The playing surface of a small foosball table must return a 28 mm ball that stops near a goal, and carry things put down on it.

Positions are from the middle of the surface.

- The side panels' inner faces are 382 mm apart. Each has a groove 3.4 mm wide and 4 mm deep, which follows an arc of 20 m radius, lowest in the middle.
- The goal walls are 742 mm apart, with straight grooves 3.6 mm wide and 3 mm deep.
- A bar 35 mm wide supports the middle across the full width.
- The tops of four legs bear on the underside beside the panels, 265 to 332 mm from the middle.
- Load: 300 N, spread out.
- It slides in along the goal walls' grooves before the second panel closes the frame.
- The shop cuts sheet flat only. Indoor use; 20,000 a year.

A flat sheet can take the grooves' curve by itself. At 3 mm thick and a 20 m radius its surface strains by 1.5 / 20,000, or 0.0075 %, so it springs in without forming. The ends then stand 371² / 40,000 = 3.4 mm above the middle, and a ball rolls away from the goals.

I choose plywood faced with coloured film. It creeps less than MDF under a standing load. If the middle bar is ignored, a strip across the 382 mm width sees about 13 MPa under 300 N, which plywood carries.

The thickness leaves 0.4 mm of play in the side grooves and 0.6 mm in the end ones, enough to slide the sheet home. It measures 747.4 x 389.4 mm, 0.3 mm short of each groove's bottom. That leaves 3.7 mm held at the sides and 2.7 mm at the ends. There are no holes or notches, so the outline is one plain cut.

The model, in CadQuery:

```python
"""Field. As it lies in the grooves. The origin is the middle of its playing face."""

import math

import cadquery as cq

WIDTH = 400
PANEL = 9
INSIDE = WIDTH / 2 - PANEL
FIELD_LENGTH = 742
FIELD_R = 20000
FIELD_T = 3
GROOVE_DEPTH = 4
END_GROOVE_DEPTH = 3
FIELD_PLAY = 0.3
GOAL_X = FIELD_LENGTH / 2
FIELD_SIZE = [2 * (half - FIELD_PLAY) for half in (GOAL_X + END_GROOVE_DEPTH, INSIDE + GROOVE_DEPTH)]

end_x = FIELD_SIZE[0] / 2
end_top = FIELD_R - math.sqrt(FIELD_R**2 - end_x**2)
end_bottom = FIELD_R - math.sqrt((FIELD_R + FIELD_T) ** 2 - end_x**2)

field = (
    cq.Workplane("XZ")
    .moveTo(-end_x, end_top)
    .threePointArc((0, 0), (end_x, end_top))
    .lineTo(end_x, end_bottom)
    .threePointArc((0, -FIELD_T), (-end_x, end_bottom))
    .close()
    .extrude(FIELD_SIZE[1] / 2, both=True)
)

result = field
```
